A thumb lever sets the speed when someone walks the pallet truck. One sits on each flank of the handle head, both on one shaft; the same part must serve left and right. That makes 400 a year.

From the shaft's axis and the head's flank:
- Shaft: 6 mm square steel, ends 34 out, with a 2 mm cross hole at 29.
- Flank: 3 mm wall with a 14.4 hole on the axis. An arc slot at radius 16, 5.5 wide, is there to end the swing at 35° each way. The slot must not be seen.
- The grip's end begins 39 out.

A thumb pushes either way, with up to 50 N at about 35 from the axis, also against the end of travel. It should be easy to find by eye. A spring elsewhere centres it.

Two wings, one for each direction, make a butterfly that is symmetrical about its middle, so one tool serves both sides. It is moulded in yellow ABS, which needs no paint.

The lever is a 2.5 mm shell, open toward the head and 36.6 wide, so it clears the grip's end. The wing tips reach 35.5 from the axis. A 42 mm disc at the inner end covers the arc slot.

A 14 mm hub passes through the flank as a guide, and a 5 mm peg runs in the slot. At the stop, 50 N × 35 mm puts about 110 N on the peg, or 6 MPa in shear.

The square hole tapers with the draft and is tightest at its far end, 6.1 mm. The cross pin sits near there, 29 from the flank, so the shaft is held where the fit is closest. Round reliefs clear the shaft's corners. The pin's 2 mm hole is made after moulding, which avoids a slide.

CAD program (CadQuery, mm):

```python
"""Throttle. z runs outward along the shaft from the disc's inner face, which stands 0.4 off the head's flank.
THROTTLE_X and THROTTLE_PIN count from the head's middle, 39 inside the flank."""

import math
import cadquery as cq

THROTTLE_X = (39.4, 76)
SIDES = (-1, 1)


def tan(angle):
    return math.tan(math.radians(angle))


def polar(r, angle, centre=(0, 0)):
    return centre[0] + r * math.cos(math.radians(angle)), centre[1] + r * math.sin(math.radians(angle))


def lobes(r, reach, angle, tip_r, z=0):
    """A circle on the axis and one at reach and angle from it, joined by tangents."""
    tip = polar(reach, angle)
    spread = math.degrees(math.acos((r - tip_r) / reach))
    return (
        cq.Workplane("XY", origin=(0, 0, z))
        .moveTo(*polar(r, angle - spread))
        .lineTo(*polar(tip_r, angle - spread, tip))
        .threePointArc(polar(tip_r, angle, tip), polar(tip_r, angle + spread, tip))
        .lineTo(*polar(r, angle + spread))
        .threePointArc(polar(r, angle + 180), polar(r, angle - spread))
        .close()
    )


DRAFT, TWIST_PIN, SQUARE, THROTTLE_WALL = 0.6, 16, 6, 2.5

THROTTLE_PIN = 68
THROTTLE_W = THROTTLE_X[1] - THROTTLE_X[0]


def butterfly(inset):
    wings = []
    for s in SIDES:
        wing = lobes(14 - inset, 30, s * 57, 5.5 - inset).extrude(THROTTLE_W - inset, taper=DRAFT)
        if inset:
            wing = wing.faces(">Z").edges().fillet(inset / 2)
        wings.append(wing)
    return wings[0].union(wings[1])


def throttle_skin():
    disc = cq.Workplane("XY").circle(21).extrude(THROTTLE_WALL, taper=DRAFT)
    return butterfly(0).union(disc)


def moulded_throttle():
    roof = THROTTLE_W - THROTTLE_WALL
    hub = (
        cq.Workplane("XZ")
        .polyline([
            (0, -5), (7 - 5 * tan(DRAFT), -5), (7, 0), (7.4, roof),
            (9, roof), (9, roof + 1), (0, roof + 1),
        ])
        .close()
        .revolve(360, (0, 0, 0), (0, 1, 0))
        .edges()
        .filter(lambda e: e.geomType() == "CIRCLE" and abs(e.radius() - 7.4) < 1e-3)
        .fillet(THROTTLE_WALL / 2)
    )
    twist_pin = (
        cq.Workplane("XY").workplane(invert=True)
        .moveTo(-TWIST_PIN, 0).circle(2.5).extrude(4, taper=DRAFT)
    )
    body = throttle_skin().cut(butterfly(THROTTLE_WALL)).union(hub).union(twist_pin)

    deep = roof + 5
    entry = SQUARE + 0.1 + 2 * deep * tan(DRAFT)
    body = body.cut(cq.Workplane("XY", origin=(0, 0, -5)).rect(entry, entry).extrude(deep, taper=DRAFT))
    for angle in (45, 135, 225, 315):  # round reliefs for the square shaft's corners
        body = body.cut(lobes(2.8, math.hypot(2.3, 2.3), angle, 1.7, z=-5).extrude(deep, taper=DRAFT))
    return body


pin_hole = (
    cq.Workplane("YZ")
    .moveTo(0, THROTTLE_PIN - THROTTLE_X[0])
    .circle(1)
    .extrude(500, both=True)
)

result = moulded_throttle().cut(pin_hole)
```
